Welding wire, 1.2 mm thick, is drawn upward out of a drum, and needs a hood that gathers it to the middle and keeps dirt off the coil.

The drum's top has a round recess, 496 mm across and 15 mm deep. At its bottom is a ledge that runs inward to 460 mm. The wire must leave on the drum's axis, through a bought rubber grommet for a 12 mm hole.

The hood comes off by hand at every drum change, without tools. A snag in the wire may pull it up with 30 N. The drum rides on a portal that brakes sharply. Spatter falls on it, and the wire may rub inside. Two on each portal, 24 a year.

Wire that whirls off a coil needs a smooth, round inside with no seam to catch on. Spinning gives that in one piece over a simple mandrel, which suits 24 a year. A rolled and welded cone would have a seam just where the liner must lie close against it.

The cone is 490 mm across inside at its base and 375 mm high. Outside it measures 493 mm, so it drops into the recess with more than 1 mm all round and rests on the ledge. The recess holds it sideways when the portal brakes.

It is 2 mm stainless steel 304, polished, which needs no paint that spatter could burn. The steel cone weighs about π × 260 × 440 × 2 × 7.9 × 10⁻⁶ = 5.7 kg. The handles add 0.3 kg, and the liner at least π × 260 × 440 × 2 × 1.27 × 10⁻⁶ = 0.9 kg, which makes 6.9 kg, or 68 N. That holds it down against a 30 N snag without any fastener, and is no great weight for one person.

The tip is a small flat with a 12 mm hole for the grommet, joined to the slope by an 8 mm inside radius.

The rim lies sunk in the recess with little more than 1 mm round it, and hands on the slope slip unless friction exceeds 230 / 375 = 0.61, which polished steel can't be trusted to give. So two bow handles of 10 mm stainless bar are welded on outside at half height, opposite each other. Each is 130 mm wide and stands 60 mm out, which leaves a gloved hand 110 mm between the legs and about 40 mm between bar and slope.

The wire is at welding voltage right back to its coil while the torch welds. Where it rubs on bare steel, a hood is live too: it can shock whoever touches it, or pass weld current into the portal through a steel drum. So a smooth one-piece liner of thermoformed PETG, at least 2 mm thick everywhere, is glued in over the whole inside after the handles are welded, with a 14 mm hole round the grommet. PETG takes glue well, which polyethylene doesn't, and the steel is roughened inside for it. The liner is trimmed flush with the rim, so that the hood still rests on steel.

The model, in build123d:

```python
"""Drum cone."""

import math
from build123d import *

CONE_D, CONE_H, CONE_TIP, CONE_T, CONE_HOLE, CONE_BEND = 490, 375, 30, 2, 12, 8
BOW_W, BOW_OUT, BOW_D, BOW_BEND = 130, 60, 10, 15  # handles of round bar; the bend is that of its middle line

slope = math.atan2(CONE_H, (CONE_D - CONE_TIP) / 2)
out, nose = (CONE_T * math.sin(slope), CONE_T * math.cos(slope)), CONE_T * math.tan(slope / 2)
side, reach = (BOW_W - BOW_D) / 2, (CONE_D + CONE_TIP) / 4 + CONE_T / math.sin(slope) + BOW_OUT - BOW_D / 2
# The PETG liner, which is glued in over the whole inside after welding, is left out
with BuildPart() as part:
    with BuildLine():  # a handle at half height
        FilletPolyline((0, -side, CONE_H / 2), (reach, -side, CONE_H / 2), (reach, side, CONE_H / 2), (0, side, CONE_H / 2), radius=BOW_BEND)
    with BuildSketch(Plane.YZ):
        with Locations((-side, CONE_H / 2)):
            Circle(BOW_D / 2)
    sweep()
    # Its legs end within the cone's wall
    Cone((CONE_D + CONE_T) / 2, (CONE_TIP + CONE_T) / 2, CONE_H, align=(Align.CENTER, Align.CENTER, Align.MIN), mode=Mode.SUBTRACT)
    mirror(about=Plane.YZ)
    with BuildSketch(Plane.XZ):
        with BuildLine():
            inner = FilletPolyline((CONE_HOLE / 2, CONE_H), (CONE_TIP / 2, CONE_H), (CONE_D / 2, 0), radius=CONE_BEND)
            outer = FilletPolyline((CONE_HOLE / 2, CONE_H + CONE_T), (CONE_TIP / 2 + nose, CONE_H + CONE_T), (CONE_D / 2 + out[0], out[1]), radius=CONE_BEND + CONE_T)
            for end in (0, 1):
                Line(inner @ end, outer @ end)
        make_face()
    revolve(axis=Axis.Z)

result = part.part
```
